This dark face plate gives a small white toy robot its look, and must not come off in a child's hands. It fills a recess in the front of the head that is 0.7 mm deep, 12.1 mm wide at the foot and 7.9 mm high in the middle, with sides that lean in by 0.6 mm each, a top crowned by 0.9 mm, a foot crowned by half of that and corners of 2.25 mm radius. At the recess's centre, a 1.86 mm hole goes through the 1.15 mm wall behind it; 100,000 plates are made a year.

Moulding the plate in black ABS gives a colour that cannot wear off, and ABS bonds well to a head of the same plastic.

The outline follows the recess with 0.05 mm of play all round, so it drops in without force. The plate is 1.05 mm thick and stands 0.35 mm proud of the recess. Its edge is rounded by 0.3 mm, which leaves little for a fingernail to catch. The sides have 2° of draft.

A 1.8 mm peg on the back, 1.6 mm long, passes right through the wall. It centres the plate and adds area for the bond. The back is otherwise flat, so the mould parts there.

The part in build123d (millimetres):

```python
"""Visor."""

import math
from functools import cache
from build123d import *

DRAFT = 1
HEAD_CROWN = 0.7
VISOR_W = 12
VISOR_H = 7.8
VISOR_SINK = 0.7
TRIM_PEG_D = 1.8


def tan(degrees):
    return math.tan(math.radians(degrees))


def turned(profile, arc=360, start=0):
    """A profile of (radius, z) turned about z."""
    with BuildPart() as body:
        with BuildSketch(Plane.XZ.rotated((0, 0, start))):
            with BuildLine():
                Polyline(*profile, close=True)
            make_face()
        revolve(axis=Axis.Z, revolution_arc=arc)
    return body.part


def post(d, z0, z1, draft=DRAFT):
    """A round post or core pin, d across at z0, that narrows toward z1."""
    return turned([(0, z0), (d / 2, z0), (d / 2 - abs(z1 - z0) * tan(draft), z1), (0, z1)])


def cushion(w, h, r, crown, taper=0):
    """A rounded outline with a crowned top and a lightly crowned bottom, narrower at the top by the taper."""
    with BuildSketch() as outline:
        with BuildLine():
            top, low = (w / 2 - taper, h / 2 - crown), (w / 2, -h / 2 + crown / 2)
            ThreePointArc(top, (0, h / 2), (-top[0], top[1]))
            Line((-top[0], top[1]), (-low[0], low[1]))
            ThreePointArc((-low[0], low[1]), (0, -h / 2), low)
            Line(low, top)
        make_face()
        fillet(outline.vertices(), r)
    return outline.sketch


def visor_outline(grow=0):
    return cushion(VISOR_W + 2 * grow, VISOR_H + 2 * grow, 2.2 + grow, HEAD_CROWN * 1.3, 0.6)


@cache
def make_visor():
    with BuildPart() as visor:
        with BuildSketch():
            add(visor_outline())
        extrude(amount=VISOR_SINK + 0.35, taper=2)
        fillet(visor.edges().group_by(Axis.Z)[-1], 0.3)
        add(post(TRIM_PEG_D, 0, -1.6))
    return visor.part


result = make_visor()
```
